- One sheet of the wound core inside an outer-rotor motor: 0.28 N m rated, 0.5 N m peak.
- Inside: a 23.96 mm collar with a flat 11.48 mm from the axis. It centres the core and fixes its angle.
- Outside: 28 magnet poles on a 20.3 mm radius. The air gap should be about 0.3 mm.
- Windings: 24 coils, one to a tooth, 13 turns of 0.5 mm wire laid in from outside. A 0.15 mm coat lines the slots first.
- The magnets are 10 mm long; the stack should nearly match them.
- The field alternates at up to 750 Hz.
- 28 sheets to a motor at 3,000 motors: 84,000 a year.

With 84,000 identical sheets a year, a progressive die is the natural tool: it punches the slots, then the bore with its flat, then the rim. The sheet is M270-35A, 0.35 mm thick, and 28 of them make 9.8 mm. Thinner sheet would lose less at 750 Hz; I accept that loss for fewer pieces to stamp and stack.

- The outside is 40 mm, which leaves the 0.3 mm air gap.
- Each tooth is 1.8 mm wide. Its flux splits in two at the root, so the yoke needs at least 0.9 mm; it has about 1.2 mm.
- The teeth widen at the rim to gather flux and hold the coils in.
- The slot mouths are 1.3 mm wide. The coat takes that to 1.0 mm, which still passes the 0.5 mm wire.
- Slot corners have 0.2 mm radii, which spare the punch and help the coat to cover.
- The 24 mm bore and its flat slide onto the collar with 0.04 mm of play, for the bond.

The part in CadQuery (millimetres):

```python
"""Stator lamination."""

import math
import cadquery as cq

SLOTS = 24
STATOR_D = 40
STATOR_BORE = 24
STATOR_FLAT_Y = 11.5
SHEET_T = 0.35
YOKE_R, TOOTH_W, SHOE_R, SLOT_MOUTH, SLOT_CORNER_R = 13.2, 1.8, 19.2, 1.3, 0.2


def polar(radius, degrees):
    return radius * math.cos(math.radians(degrees)), radius * math.sin(math.radians(degrees))


def slot_corners():
    """One stator slot about +x as (x, y, corner radius); its mouth runs on past the rim."""
    half = math.radians(180 / SLOTS)

    def on_tooth(radius):
        return polar(radius, math.degrees(half - math.asin(TOOTH_W / 2 / radius)))

    upper = [(*on_tooth(YOKE_R), SLOT_CORNER_R), (*on_tooth(SHOE_R - 0.4), SLOT_CORNER_R),
             (SHOE_R + 0.1, SLOT_MOUTH / 2, SLOT_CORNER_R), (STATOR_D / 2 + 0.5, SLOT_MOUTH / 2, SLOT_CORNER_R)]
    return [(x, -y, r) for x, y, r in upper] + upper[::-1]


def slot_outline():
    points = [(x, y) for x, y, _ in slot_corners()]
    return cq.Sketch().polygon(points + points[:1]).vertices().fillet(SLOT_CORNER_R)


flat_x = math.sqrt((STATOR_BORE / 2) ** 2 - STATOR_FLAT_Y ** 2)
bore = (
    cq.Workplane("XY")
    .moveTo(-flat_x, STATOR_FLAT_Y)
    .threePointArc((0, -STATOR_BORE / 2), (flat_x, STATOR_FLAT_Y))
    .close()
    .extrude(SHEET_T)
)

slot = cq.Workplane("XY").placeSketch(slot_outline()).extrude(SHEET_T).val()
slots = (
    cq.Workplane("XY")
    .polarArray(0, 180 / SLOTS, 360, SLOTS)
    .eachpoint(lambda loc: slot.moved(loc))
)

sheet = cq.Workplane("XY").circle(STATOR_D / 2).extrude(SHEET_T).cut(bore).cut(slots)

result = sheet
```
